Wanted: a mount for the drone's window breaker, a launcher with a round 40 mm barrel that weighs 0.9 kg. It hangs under the front cross rail and fires straight ahead.

Datum is the barrel's axis. The rail's centre is 38 mm above it; the rail is 25.4 mm square and has two level, sleeved through holes for M5 at mid-height, one 20 mm inboard of the axis and one 8 mm outboard. The launcher's own hand grip starts 20 mm in front of the rail's face, so stay within that. The launcher is slid in from the front and must come out for service without the mount leaving the rail. Aim must not drift. The recoil acts along the barrel and is not measured yet, so give the grip some reserve. Left and right sides should share one part: 120 a year.

Friction all round the barrel holds both aim and recoil, and it needs nothing on the launcher itself. So this is a slit collar under a flat tab.

I mill it from 15.875 mm 6061 plate, which fits the 20 mm in front of the rail and leaves 4 mm to the grip. The collar is bored to 40 mm and is 51 mm outside, a wall of 5.5 mm that still closes when squeezed. A 2 mm slit at the bottom runs between two lugs, and an M4 bolt across them draws it shut; loosening that one bolt frees the launcher.

The tab lies flat on the rail and takes both M5 bolts. It spreads inboard, as the holes do, and its flanks run down into the collar with 3.3 mm fillets. The outline is the same through the whole thickness, so turning the part over makes it fit the other side. The true recoil still has to be tried against the clamp.

CAD program (build123d, mm):

```python
"""Breaker holder."""

import math
from build123d import *

CLEAR = {3: 3.4, 4: 4.5, 5: 5.5, 6: 6.6, 8: 9}
RAIL = 25.4
RAIL_Z = 471
RAIL_UNDER = RAIL_Z - RAIL / 2
BREAKER_X = 395
BREAKER_Z = 433
BREAKER_D = 40
HOLDER_T, HOLDER_D, HOLDER_LUG, HOLDER_BOLTS, HOLDER_TOP = 15.875, 51, 18, (375, 403), 497


def outline(points, plane=Plane.XY):
    """A closed outline; a third number rounds that corner."""
    with BuildSketch(plane) as sketch:
        Polygon(*[p[:2] for p in points], align=None)
        for p in points:
            if len(p) > 2:
                fillet(sketch.vertices().sort_by_distance((p[0], p[1], 0))[0], p[2])
    return sketch.sketch


def symmetric(points):
    """Points on the right, followed by their mirror images on the left."""
    return [*points, *[(-p[0], *p[1:]) for p in reversed(points)]]


def facing(point, way):
    """The place of a screw, nut or hole whose +Z points that way."""
    return Location(Plane(origin=point, z_dir=way))


SLIT = 2
HOLDER_PINCH_Z = BREAKER_Z - HOLDER_D / 2 - 6


def holder_outline():
    """Slit collar for a window breaker, on a tab for the rail; x from the collar's centre, inward negative; y up from the ground under the drone, with the barrel's axis at 433."""
    left, right = HOLDER_BOLTS[0] - BREAKER_X - 9, HOLDER_BOLTS[1] - BREAKER_X + 9
    with BuildSketch() as side:
        with Locations((0, BREAKER_Z)):
            Circle(HOLDER_D / 2)
        add(outline([(left, HOLDER_TOP, 3), (left, RAIL_UNDER, 6), (-12, BREAKER_Z), (right, BREAKER_Z), (right, HOLDER_TOP, 3)]))
        add(outline(symmetric([(HOLDER_LUG / 2, HOLDER_PINCH_Z - 6, 1.5), (HOLDER_LUG / 2, BREAKER_Z)])))
        fillet([v for v in side.vertices() if abs(math.hypot(v.X, v.Y - BREAKER_Z) - HOLDER_D / 2) < 0.01 and abs(v.X) < HOLDER_D / 2 - 0.1], 3.3)
    return side.sketch


with BuildPart() as holder:
    extrude(holder_outline(), HOLDER_T / 2, both=True)
    with Locations((0, BREAKER_Z)):
        Hole(BREAKER_D / 2)
    with Locations((0, HOLDER_PINCH_Z)):
        Box(SLIT, 28, HOLDER_T, mode=Mode.SUBTRACT)
    with Locations([(x - BREAKER_X, RAIL_Z) for x in HOLDER_BOLTS]):
        Hole(CLEAR[5] / 2)
    with Locations(facing((0, HOLDER_PINCH_Z, 0), (1, 0, 0))):
        Hole(CLEAR[4] / 2)

result = holder.part
```
